- A smooth face for the straight, sloping bar that a child grips while climbing onto a toilet step.
- The bar is 28 mm wide, and its flat face is free for 230 mm. Datum: the middle of that face.
- Sunk in the face is a channel 23 mm wide, 204 mm long and 8.5 mm deep. Its floor is a 2.5 mm web with the far side 11 mm down.
- Six windows in the web, each 18.8 mm along the bar and 3.5 mm across: one pair at the middle and one 82 mm to either side. Outer edges are 7.5 mm from the centre line.
- The bar's other face takes the same cover through the same windows. On that face the channel's end walls are 2.5 mm thick, and past them, from 104.5 mm off the middle, the bar has open pockets 17 mm deep.
- Wet hands, cleaner, prying fingers.
- 400,000 a year, four to a product.

A long thin strip lifts at its edges first, so it is held in pairs along both sides: six hooks, one for each window. They face outward and catch 0.5 mm behind the web.

The strip is 207 × 26 mm with 3 mm corners. It covers the 204 mm channel with 1.5 mm to spare at each end and stays 1 mm inside the bar's edges, where fingers would otherwise find a lip. At 2.5 mm thick, with a 1.8 mm rounding on top, it feels like part of the bar.

The open pockets on the bar's other face set the length. A 222 mm strip would reach 6.5 mm over them at each end, where a finger can get behind it. At 207 mm it stops 1 mm inside the end walls' outer faces. Fully round ends at this length would leave the channel's corners bare, so the strip's corners are small.

Each hook sits 5 mm to one side of its window's centre. A cover on the other face brings its hooks down the free side, so one pattern fits everywhere. Tabs 4 mm deep beside the hooks locate the strip against the channel's walls.

It is injection moulded in PP, which bends at the hooks without cracking and isn't harmed by water or cleaner. The barbs need small slides.

The model, in CadQuery:

```python
"""Grip cover."""

import math
import cadquery as cq

SIDES = (-1, 1)  # right and left edge of the strip
WALL = 2.5
PIN_DRAFT = 0.5  # on ribs, bosses and bores
PLAY = 0.2  # between moulded faces that locate each other
HAND_T = 19.5
BAR_W = 28
GRIP_L, GRIP_R = 207, 3  # ends on the channel's end walls, short of the open pockets; small corners cover the channel's
COVER_T, COVER_LEDGE = 2.5, 1
HOOK_W, HOOK_T, HOOK_BARB, HOOK_PITCH = 8, 1.5, 0.6, 82  # snap hooks of the covers
HOOK_SHIFT, HOOK_CATCH = 5, (HAND_T + WALL) / 2 + PLAY  # the hooks of two covers pass each other in one window
HOOK_INSET, TAB_T, TAB_H = 4, 2, 4  # from the channel's wall, on which a tab beside each hook bears


def slope(degrees):
    return math.tan(math.radians(degrees))


def snap_hook():
    """Hangs from z = 0 beside a catching edge on y = 0, with its barb toward +y."""
    tip, face_y = -HOOK_CATCH - 3, -0.1
    root_x = HOOK_W / 2
    tip_x = root_x + tip * slope(PIN_DRAFT)
    front = (
        cq.Workplane("XZ")
        .polyline([(-root_x, 0), (root_x, 0), (tip_x, tip), (-tip_x, tip)])
        .close()
        .extrude(2 * HOOK_T, both=True)
    )
    return (
        cq.Workplane("YZ")
        .polyline([
            (face_y, 0), (face_y - HOOK_T, 0), (face_y - HOOK_T + 0.3, tip), (face_y - 0.4, tip),
            (face_y + HOOK_BARB, -HOOK_CATCH - 0.6), (face_y + HOOK_BARB, -HOOK_CATCH), (face_y, -HOOK_CATCH),
        ])
        .close()
        .extrude(HOOK_W, both=True)
        .intersect(front)
    )


tab_root = TAB_T / 2 + TAB_H * slope(PIN_DRAFT)
tab = (
    cq.Workplane("XZ", origin=(-TAB_T, -HOOK_T, 0))
    .polyline([(-TAB_T / 2, -TAB_H), (TAB_T / 2, -TAB_H), (tab_root, 0), (-tab_root, 0)])
    .close()
    .extrude(-(HOOK_T + HOOK_INSET - PLAY))
)
hook = snap_hook().translate((HOOK_SHIFT, 0, 0))

part = (
    cq.Workplane("XY")
    .rect(BAR_W - 2 * COVER_LEDGE, GRIP_L)
    .extrude(COVER_T)
    .edges("|Z")
    .fillet(GRIP_R)
    .faces(">Z")
    .edges()
    .fillet(COVER_T - 0.7)
)
for k in (-1, 0, 1):
    for side in SIDES:
        for feature in (hook, tab):
            part = part.union(
                feature.translate((0, BAR_W / 2 - WALL - HOOK_INSET, 0))
                .rotate((0, 0, 0), (0, 0, 1), 90 * side)
                .translate((0, k * HOOK_PITCH, 0))
            )

result = part
```
